An air piston pushes a spindle's drawbar through its hollow rod. Heights run up from the push face, at the forward end of the stroke; it returns 8.5 mm upward.

- Drawbar nut: 58 mm across, in free room 80 mm wide and 19 mm deep below the push face. A 25 mm coolant pipe passes through.
- Front plate: ends at 19; seals a 70 mm rod between −1 and 16.3.
- Bore 210; O-ring 200 x 4.
- Rear plate: from 39 to 57; seals a 50 mm tail between 41.3 and 57.3. The piston rests on it when home, leaving 0.5 mm for air outside 142 mm.
- Stop ring: M40 x 1.5, seated at 59, top at 77 with 6 mm free above it, tightened to 400 N m while the piston is held from the front.
- Fixed 18 mm air pipe, 85 mm off axis at 135°: O-ring 17.5 x 2.5, strip 2.5 x 1.55.
- 32.4 kN at 10 bar; 1 million cycles.
- 1,200 a year.

Cut from bar, this shape would take 25 kg of steel for 3.6 kg of piston, so it is forged, then turned, ground and hard chromed on rod and tail.

The disc is 10 mm thick. At 10 bar, taken as radial strips held at the rod, it sees about 350 MPa, which calls for quenched and tempered 42CrMo4. It ends 1 mm above the front plate.

The rod runs 12 mm past the push face as a sleeve. Without it, the returned rod would leave its wiper. A 62 mm counterbore clears the nut by 2 mm a side, and the 28 mm bore clears the pipe.

Four 5 mm holes in the push face take a pin wrench: 400 N m puts 4.2 kN on each pin. The thread's neck, 37.7 mm over the 28 mm bore, sees 100 MPa from the ring's 50 kN.

A 0.5 mm hub rests on the rear plate and keeps the air gap open. Reliefs beside the disc let the grinding wheel run out.

The part in CadQuery (millimetres):

```python
"""Piston. z = 0 is the end of the rod, 12 mm below the push face."""

from math import cos, radians, sin, tan
import cadquery as cq

BORE, STROKE = 210, 8.5
EDGE, BREAK = 0.5, 0.3  # chamfers on outside edges and on narrow lands
LEAD = 1.5
LEAD_SLOPE = tan(radians(20))
LEAD_RISE = LEAD * LEAD_SLOPE


def polar(circle, *angles):
    return [(circle / 2 * cos(radians(a)), circle / 2 * sin(radians(a))) for a in angles]


def corners(circle, angle):
    return polar(circle, angle, 180 - angle, 180 + angle, -angle)


PLATE_T = 12
PLATE_GAP = 32
SPIGOT_H = 6
BORE_PLAY = 0.5  # the piston's hole runs on the guide strip, clear of the air pipe
BAND_T = 1.55
BAND_PLAY = 0.25
BOSS_H = 5
RETURN_PORT = polar(170, 135)[0]
PIPE_SIZE = 18
ROD_D, ROD_OUT, ROD_BORE, NOSE_D, NOSE_DEPTH = 70, 8, 28, 62, 12
PIN_HOLES, PIN_D, PIN_DEPTH = corners(48, 60), 5, 8  # a pin wrench holds the piston here while the stop ring is turned
TAIL_D, ROD_FIT = 50, 0.08  # rod and tail are ground this much under, to leave room for the chrome
PISTON_D, PISTON_T, HUB_D, HUB_FOOT_D, HUB_H = BORE - 0.5, 10, 140, 142, 0.5  # the wide hub is the rear stop
PISTON_GROOVE_D, PISTON_GROOVE_W = 203, 5
RELIEF_DEPTH, RELIEF_RAMP, RELIEF_W = 0.3, 1, 2.5  # run-out for the grinding wheel
THREAD_D = 40
NECK_D = 37.7
NECK_W = 3
CONE_H = 4.5  # on the tail's end
FILLET = 1  # in the counterbore's corner and at the roots of rod and tail
SLIDE_HOLE, SLIDE_BAND_W, SLIDE_SEAL_W = PIPE_SIZE + BORE_PLAY, 2.5, 3.2  # where the transfer tube passes
SLIDE_SEAL_D, SLIDE_SEAL_Z, SLIDE_BAND_Z = 22.3, 5.4, 1.4  # lower flanks above the disc's front face
RING_H = 20
RECESS_DEPTH = 2
FRONT_Z = ROD_OUT + BOSS_H
TUBE_Z = FRONT_Z + PLATE_T
REAR_Z = TUBE_Z + PLATE_GAP
TOP_Z = REAR_Z + PLATE_T
HUB_Z = REAR_Z - SPIGOT_H - STROKE
PISTON_TOP = HUB_Z - HUB_H
PISTON_Z = PISTON_TOP - PISTON_T
PISTON_MID = PISTON_Z + PISTON_T / 2
SHOULDER_Z = TOP_Z + RECESS_DEPTH
TAIL_END = TOP_Z + RING_H + CONE_H
SLIDE_GROOVES = {"seal": (SLIDE_SEAL_D, PISTON_Z + SLIDE_SEAL_Z, SLIDE_SEAL_W),
                 "guide band": (PIPE_SIZE + 2 * BAND_T, PISTON_Z + SLIDE_BAND_Z, SLIDE_BAND_W + BAND_PLAY)}


def ring(inner, outer, z, height):
    """A plain ring; taken away, it leaves a groove."""
    return cq.Workplane("XY", origin=(0, 0, z)).circle(outer / 2).circle(inner / 2).extrude(height)


def turned(*points):
    """A body of revolution from (diameter, z) points."""
    profile = cq.Workplane("XZ").polyline([(d / 2, z) for d, z in points]).close()
    return profile.revolve(360, (0, 0, 0), (0, 1, 0))


def point_length(d, angle=140):
    return d / 2 / tan(radians(angle / 2))


def rims(body, d, z):
    """The circular edges of diameter d at height z."""
    return [e for e in body.edges("%CIRCLE").vals() if abs(2 * e.radius() - d) < 0.01 and abs(e.Center().z - z) < 0.01]


def journal(d, length):
    """(diameter, distance from the piston) along a ground rod: relief, seal face, lead-in."""
    d -= ROD_FIT
    root = d - 2 * RELIEF_DEPTH
    return [(root, 0), (root, RELIEF_W - RELIEF_RAMP), (d, RELIEF_W), (d, length - LEAD), (d - 2 * LEAD_RISE, length)]


cone, neck = TAIL_END - CONE_H, SHOULDER_Z + NECK_W
rod = [(d, PISTON_Z - s) for d, s in journal(ROD_D, PISTON_Z)]
disc = [(PISTON_D, PISTON_Z), (PISTON_D, PISTON_TOP), (HUB_FOOT_D, PISTON_TOP), (HUB_D, HUB_Z)]
tail = [(d, HUB_Z + s) for d, s in journal(TAIL_D, SHOULDER_Z - HUB_Z)]
end = [(NECK_D, SHOULDER_Z), (NECK_D, neck), (THREAD_D, neck), (THREAD_D, cone), (THREAD_D - 2 * CONE_H, TAIL_END)]

piston = (
    turned((0, 0), *rod[::-1], *disc, *tail, *end, (0, TAIL_END))
    .faces("<Z").workplane(origin=(0, 0, 0))
    .cboreHole(ROD_BORE, NOSE_D, NOSE_DEPTH)
    .copyWorkplane(cq.Workplane("XY", origin=(0, 0, PISTON_TOP)))
    .pushPoints([RETURN_PORT])
    .hole(SLIDE_HOLE)
)
for groove in SLIDE_GROOVES.values():
    piston = piston.cut(ring(PIPE_SIZE, *groove).translate((*RETURN_PORT, 0)))

pin_hole = turned((0, 0), (PIN_D, 0), (PIN_D, PIN_DEPTH), (0, PIN_DEPTH + point_length(PIN_D, 118)))
for x, y in PIN_HOLES:
    piston = piston.cut(pin_hole.translate((x, y, NOSE_DEPTH)))

piston = piston.cut(ring(PISTON_GROOVE_D, BORE, PISTON_MID - PISTON_GROOVE_W / 2, PISTON_GROOVE_W))

piston = piston.newObject(rims(piston, PISTON_D, PISTON_Z) + rims(piston, PISTON_D, PISTON_TOP)).chamfer(EDGE)
piston = piston.newObject(
    rims(piston, NOSE_D, 0) + rims(piston, ROD_BORE, NOSE_DEPTH) + rims(piston, PIN_D, NOSE_DEPTH)
).chamfer(EDGE)
piston = piston.newObject(
    rims(piston, ROD_BORE, TAIL_END) + rims(piston, SLIDE_HOLE, PISTON_Z) + rims(piston, SLIDE_HOLE, PISTON_TOP)
).chamfer(BREAK)
piston = piston.newObject(
    rims(piston, NOSE_D, NOSE_DEPTH) + rims(piston, *rod[0]) + rims(piston, *tail[0])
).fillet(FILLET)

result = piston
```
